This is the drone's half of its payload connector, 5,000 a year. Datum: the underside of the plate it hangs from, on the axis; depths downward, x right, y forward, mm.

- Plate: four 3.4 holes at (±12,±12) for M3 x 8 screws from above, 2 thick.
- Locking ring: turns on the part and hangs from it. Its lip has a 41.7 bore, from depth 1.7 to 5; below that its bore is 44.4. An O-ring 41 x 2 lies above the lip.
- Payload: a 43.4 wide face meets the part at depth 16. Its two keys, 3 across and 2.3 high, stand at (15,0) and (0,15).
- Contact block: 20 across with a flat at y 8.95. Its 25 wide flange rests on the part at depth 13.5; its leads go up.
- Sprung catch: 6 across, 12 long, pressed in from the middle toward the left, axis at depth 9.2.

The ring pulls down with 56 N. It works outdoors.

The part is a cup, open toward the plate, with many small features on one axis. Die casting in aluminium A380 forms nearly all of them; threads, key holes and the catch's seat are drilled afterwards in a jig. Paint protects it.

The neck is 41 mm across and the body below it 44 mm, so a shoulder at depth 5 carries the ring's lip. About 150 mm² share the 56 N, which is under 0.4 MPa.

The cup's floor is 2.5 mm thick: it ends at depth 16, where the payload seats, and its inside lies at 13.5 for the contact block's flange. The 20.2 mm opening has a flat, so the block fits one way. Two 3.1 mm holes take the keys.

Four posts rise from the floor to the plate, with M3 threads 7.5 mm deep; the screws reach 6 mm in. The catch presses into a 5.97 mm bore in the side. Tapered walls let the casting leave its die.

The model, in CadQuery:

```python
"""Port plug. z points up and the plate's underside lies at PLATE_Z, so a depth is PLATE_Z - z."""

from math import radians, tan
import cadquery as cq

STUD_D = 3
PLATE_Z = 216
PLUG_D = 44
PLUG_NECK = 41
PLUG_Z = 200
PLUG_SHOULDER = 211
KEY_R = 15
PORT_KEYS = [(KEY_R, 0), (0, KEY_R)]  # a quarter turn apart: the payload goes on one way only
CATCH_Z = 206.8
CATCH_D = 6
PORT_SCREWS = [(x, y) for x in (-12, 12) for y in (-12, 12)]
CONTACT_D = 20
PLUG_FLAT = 9


def slope(angle):
    return tan(radians(angle))


def plug_casting():
    r, neck = PLUG_D / 2, PLUG_NECK / 2
    shell = (
        cq.Workplane("XZ")
        .polyline([
            (CONTACT_D / 2 + 0.1, PLUG_Z),
            (r - 0.4, PLUG_Z),
            (r, PLUG_SHOULDER),
            (neck + 0.15, PLUG_SHOULDER),
            (neck, PLATE_Z),
            (neck - 1.9, PLATE_Z),
            (neck - 2.4, PLUG_Z + 2.5),
            (CONTACT_D / 2 + 0.3, PLUG_Z + 2.5),
        ])
        .close()
        .revolve(360, (0, 0), (0, 1))
        # the inside corner between floor and wall
        .edges(cq.selectors.RadiusNthSelector(2))
        .fillet(1)
    )
    height = PLATE_Z - (PLUG_Z + 2)
    bosses = (
        cq.Workplane("XY", origin=(0, 0, PLUG_Z + 2))
        .pushPoints(PORT_SCREWS)
        .circle(6 / 2 + height * slope(2.5))
        .extrude(height, taper=2.5)
    )
    flat = (
        cq.Workplane("XY", origin=(0, 0, PLUG_Z))
        .center(0, PLUG_FLAT + 1.5)
        .rect(12, 3)
        .extrude(2.5, taper=3)
    )
    return shell.union(bosses).union(flat)


screws = cq.Workplane("XY", origin=(0, 0, PLATE_Z)).pushPoints(PORT_SCREWS).circle(3 / 2).extrude(-7.5)
catch = cq.Workplane("YZ", origin=(-PLUG_D / 2, 0, CATCH_Z)).circle((CATCH_D - 0.03) / 2).extrude(6)
keys = cq.Workplane("XY", origin=(0, 0, PLUG_Z)).pushPoints(PORT_KEYS).circle((STUD_D + 0.1) / 2).extrude(3)

result = plug_casting().cut(screws).cut(catch).cut(keys)
```
